Two plates a year are needed to hold an emergency stop station beside an upright of a test rig, fixed to the back of that 40 mm wide upright, whose slot takes M6 nuts at any height. Measured sideways from the slot's centreline and up from the station's middle, the station stands in front of the plate from 22 to 90 mm out, with its 150 mm tall foot strip drilled for M4 at 40 mm out and 66 mm above and below, and its 4 mm lead enters from behind at 70 mm out on the middle line. Someone may strike the button with 100 N, 56 mm out, which pushes the plate away from the upright.

A blow on the button bends the plate about its frame screws. I use 4 mm 5052-H32, 150 mm tall. At the screw line the moment is 100 × 56 = 5,600 N mm on (150 − 2 × 6.6) × 4² / 6 = 365 mm³, or 15 MPa, under a tenth of the alloy's yield strength of about 190 MPa. Strength alone would allow a thinner plate; 4 mm matches the frame's other brackets, so the same M6 × 14 screws serve.

The outline follows the neighbours: 150 mm matches the station's foot strip, and 106 mm runs from the station's outer edge to 16 mm past the slot. Those 16 mm bear on the upright when the button is struck, so the two M6 screws share 100 × 72 / 16 = 450 N.

They stand 80 mm apart in height, which keeps the plate from turning. A 16 mm hole passes the lead. The blank is flat, laser-cut in one go and tumbled to take off its sharp edges.

CAD program (build123d, mm):

```python
"""Station plate. Lies on the back of the upright, x upward, y from the station toward the slot.

The origin is on the face that touches the upright, level with the station's middle and 37 mm out from the slot's centreline.
"""

from build123d import *

P = 40
HALF = P / 2
GUSSET_T = 4
CLEAR = {2.2: 2.3, 2.9: 3.2, 3: 3.4, 3.5: 3.9, 4: 4.5, 4.2: 4.6, 5: 5.5, 6: 6.6, 8: 8.4}
STATION_AT = (-20, 1064)
STATION_FEET = (-66, 66)
STATION_PLATE, STATION_PLATE_X, STATION_LEAD_X = (150, 106), -17, -50
CUT = Mode.SUBTRACT


def plate(long, wide, thick, holes, r=2):
    with BuildPart() as sheet:
        with BuildSketch():
            RectangleRounded(long, wide, r)
            for x, y, d in holes:
                with Locations((x, y)):
                    Circle(d / 2, mode=CUT)
        extrude(amount=thick)
    return sheet.part


STATION_PLATE_HOLES = [(k * P, HALF - STATION_PLATE_X) for k in (-1, 1)]

feet = [(x, STATION_AT[0] - STATION_PLATE_X, CLEAR[4]) for x in STATION_FEET]

result = plate(*STATION_PLATE, GUSSET_T, [*feet, (0, STATION_LEAD_X - STATION_PLATE_X, 16), *[(x, y, CLEAR[6]) for x, y in STATION_PLATE_HOLES]], 5)
```
